The electronics housing of a field robot needs a removable top that also carries its laser scanner.

- Datum: the middle of the opening; x across, y backward.
- The housing has a recess of 153.8 × 297.8 mm. The part rests on a stop 3 mm below the roof's surface, over a foam gasket, and should end flush with the roof.
- M3 threads in the printed housing: (±70, ±142), (±70, ±50) and (0, ±142). Sun heats part and housing differently, so allow 0.4 mm of movement each way.
- Scanner: 0.17 kg, four M3 threads on a 52 mm square round (0, −35), screwed from below, with its lead in the middle.
- Antenna socket: 6.35 mm thread at (−57, 125).
- A satellite receiver lies underneath at (50, −100) and must see the sky.
- Jolts of three times the weight; rain and strong sun.
- Ten a year.

The receiver underneath rules out metal, and a flat plate needs no mould. Black cast acrylic, 3 mm thick, fills the recess flush and leaves the laser cutter finished, with every hole in place.

At 153 × 297 mm it has 0.4 mm of air all round. The ten edge holes are 4 mm for M3 screws, which leaves 0.5 mm round each, so the screws don't stop the plate from using that air in the heat. The screws stand at most 100 mm apart along the sides, which keeps the gasket pressed.

The scanner is fixed through four 3.4 mm holes, with a 14 mm hole in the middle for its lead. In a jolt it pulls with 0.17 × 9.81 × 3 = 5 N, very little for 3 mm of acrylic. The antenna's hole is 6.6 mm. The corners are rounded to 2 mm.

The model, in OpenSCAD:

```openscad
// Deck.

$fn = 96;

eps = 0.01;

clear_3 = 3.4;  // for M3 screws
wide_hole = 4;  // for M3 screws that lie far apart in a printed piece
deck_w = 153;
deck_l = 297;
deck_t = 3;
deck_corner = 2;
deck_screw_x = 70;
deck_screw_y = 142;
deck_screws = [
    for (x = [-deck_screw_x, deck_screw_x], y = [-deck_screw_y, -50, 50, deck_screw_y]) [x, y],
    [0, -deck_screw_y],
    [0, deck_screw_y]
];
antenna_at = [-57, 125];
antenna_thread = 6.35;
scanner_y = -35;
scanner_pitch = 52;
scanner_hole = 14;

function corners(pitch, middle = [0, 0]) =
    [for (i = [-1, 1], j = [-1, 1]) [middle[0] + i * pitch[0] / 2, middle[1] + j * pitch[1] / 2]];

scanner_screws = corners([scanner_pitch, scanner_pitch], [0, scanner_y]);

// A flat sheet with rounded corners, centred on the origin.
module plate(size, t, corner = 3) {
    linear_extrude(height = t)
        offset(r = corner)
            square([size[0] - 2 * corner, size[1] - 2 * corner], center = true);
}

// Through holes of one diameter.
module holes(d, places, t) {
    for (p = places)
        translate([p[0], p[1], -eps])
            cylinder(d = d, h = t + 2 * eps);
}

difference() {
    plate([deck_w, deck_l], deck_t, deck_corner);
    holes(wide_hole, deck_screws, deck_t);
    holes(clear_3, scanner_screws, deck_t);
    holes(scanner_hole, [[0, scanner_y]], deck_t);
    holes(antenna_thread + 0.25, [antenna_at], deck_t);
}
```
